A user closes a small vacuum door with this screw, by fingers alone. It passes through the door's arm and pulls it towards a fixed flange. Datum: rear face of the arm; distances run forwards.

- Arm: 7 thick, Ø7 hole. A bronze washer, bore 6.5, Ø12.7 × 1.6, lies on its rear face.
- Flange: 304, back face at 19, tapped 1/4-20 UNC through 12.7, countersunk Ø8. Nothing may come out of its far side.
- Neighbours: two port bolts, axes 15.2 to the sides, washers Ø12.7, heads starting at 11.
- Pull: 253 N expected, 360 N with a stiff seal. Finger torque: at most 0.5 N·m.
- Once undone, the screw must come clear of the thread yet stay in the arm, and find the hole again on a side-facing port.
- In air, up to 150 °C. Yearly need: 500.

The screw is turned from 304 bar and silver plated, because bare 304 would gall in the 304 thread.

From shoulder to tip it measures 1.6 + 19 + 8 = 28.6, so 8 mm enters the flange. Six turns, 7.6 mm, bring the thread out. A Ø5 groove 16.2 from the shoulder takes an E-clip that meets the arm after just that travel. The groove carries the full pull: 360 N / 19.6 mm² = 18 MPa.

Loose in its hole, the screw hangs knob down, and the tip rises about 1.5 mm. A 2 mm cone narrows it to Ø2.35, which the countersink catches up to 2.8 mm off.

The knurled knob is Ø19 × 8. It sits behind the bolt heads, so it can overlap their washers. The Ø9 collar keeps the rubbing radius small: at friction 0.2, 253 N needs 0.41 N·m. A stiff seal needs 0.58, over the limit, and then closes short of its stop.

CAD program (build123d, mm):

```python
"""Hand screw.

Z = 0 is the shoulder, 1.6 behind the arm's rear face when the screw is home; Z runs forwards to the tip.
FOOT_Z, TONGUE_Z and PAD_Z are counted from the flange's back face instead.
"""

from build123d import *

FLANGE_T = 12.7
SEAT_DEPTH = 7.2
THREAD_D, THREAD_PITCH = 6.35, 1.27  # 1/4-20 UNC
DOOR_T = 7.5
CLIP_PLAY = 0.05
TONGUE_T = 7
TONGUE_RISE = 10
FOOT_Z = FLANGE_T - SEAT_DEPTH - DOOR_T
TONGUE_Z = FOOT_Z - TONGUE_RISE
PAD_Z = TONGUE_Z - TONGUE_T
KNOB_D, KNOB_H, KNOB_CHAMFER, COLLAR_D, COLLAR_H = 19, 8, 0.8, 9, 2
WASHER_T = 1.6
KEEPER_GROOVE = 5
KEEPER_T = 0.7
ENGAGED, TIP_CHAMFER, TURNS = 8, 2, 6  # the cone point finds the countersink
SHOULDER_DEPTH = FLANGE_T - PAD_Z + WASHER_T
SHANK_L = SHOULDER_DEPTH - FLANGE_T + ENGAGED
FLOAT = TURNS * THREAD_PITCH  # travel of the captive screw in the arm
KEEPER_Z = WASHER_T + TONGUE_T + FLOAT
UP = (Align.CENTER, Align.CENTER, Align.MIN)
DOWN = (Align.CENTER, Align.CENTER, Align.MAX)

with BuildPart() as screw:
    with Locations((0, 0, -COLLAR_H)):
        Cylinder(KNOB_D / 2, KNOB_H, align=DOWN)  # knurled
    chamfer(screw.edges().filter_by(GeomType.CIRCLE), KNOB_CHAMFER)
    Cylinder(COLLAR_D / 2, COLLAR_H, align=DOWN)
    Cylinder(THREAD_D / 2, SHANK_L, align=UP)
    chamfer(screw.edges().sort_by(Axis.Z)[-1], TIP_CHAMFER)
    with Locations((0, 0, KEEPER_Z)):
        Cylinder(THREAD_D, KEEPER_T + CLIP_PLAY, align=UP, mode=Mode.SUBTRACT)
        Cylinder(KEEPER_GROOVE / 2, KEEPER_T + CLIP_PLAY, align=UP)

result = screw.part
```
